Small bracket wanted, 2,400 a year. It stands on the lower deck of a drone body and holds one end of an upright side plate.

Datum is the deck's 3.2 mm screw hole, at the deck's upper face. The deck is 2.5 mm thick and its M3 x 8 screw comes from below. A 3.05 mm hole for a 3 x 8 mm dowel lies 7 mm from it, parallel to the side plate. The side plate's inner face is 5 mm outward of the datum. Its M3 screw comes in horizontally, 13 mm above the deck and straight above the deck screw, and reaches 6 mm in. The upper deck is 42 mm up.

The bracket sees only handling knocks, but the side screw is undone often and must not twist it out of line. Spray gets in.

Everything this piece does can be done by a plain block with three holes, so it is sawn from 10 x 16 mm 6061 bar, 18 mm high, drilled in a jig and anodised. No face needs milling.

The 10 mm width puts the outer face 5 mm from the deck screw, where the side plate bears. The 16 mm length holds screw and dowel 7 mm apart. The side screw's own torque only tries to tip the block, which the foot takes, held down by the deck screw. But with one screw alone the block could turn when the key in the side screw is pushed sideways, or when the deck screw is tightened; the dowel prevents that.

The foot thread is 7 mm deep, enough for the 5.5 mm that the deck screw enters. Its drilled hole ends at 8.5 mm, 3 mm below the cross hole, so the two screws cannot meet. The cross hole is tapped right through. The dowel hole is 6.2 mm deep for the 5.5 mm that enters.

The model, in build123d:

```python
"""Side block. The origin is the middle of its foot, on the deck's upper face; the deck screw, the brief's datum, is at y = -3.5."""

from functools import cache
from build123d import *

M3 = 3
M3_CORE = 2.5
DOWEL = 3
DOWEL_L = 8
PLATE = 2.5
BLOCK = (10, 16, 18)
BLOCK_HOLE_Z = 13
BLOCK_THREAD = 7
BLOCK_PITCH = 7
UP, DOWN = (Align.CENTER, Align.CENTER, Align.MIN), (Align.CENTER, Align.CENTER, Align.MAX)
ALONG_X = (0, 90, 0)
OVER = (180, 0, 0)


@cache
def blind_m3(thread):
    """A blind tapped hole below z = 0, drilled three pitches deeper than its thread."""
    with BuildPart() as hole:
        Cylinder(M3 / 2, thread, align=DOWN)
        Cylinder(M3_CORE / 2, thread + 1.5, align=DOWN)
    return hole.part


@cache
def dowel_hole():
    """A blind reamed hole below z = 0 for a dowel that stands out by the thickness of the plate."""
    with BuildPart() as hole:
        Cylinder(DOWEL / 2, DOWEL_L - PLATE + 0.7, align=DOWN)
    return hole.part


with BuildPart() as block:
    Box(*BLOCK, align=UP)
    with Locations(Location((0, -BLOCK_PITCH / 2, 0), OVER)):
        add(blind_m3(BLOCK_THREAD), mode=Mode.SUBTRACT)
    with Locations(Location((0, BLOCK_PITCH / 2, 0), OVER)):
        add(dowel_hole(), mode=Mode.SUBTRACT)
    with Locations(Location((0, -BLOCK_PITCH / 2, BLOCK_HOLE_Z), ALONG_X)):
        Hole(M3 / 2)

result = block.part
```
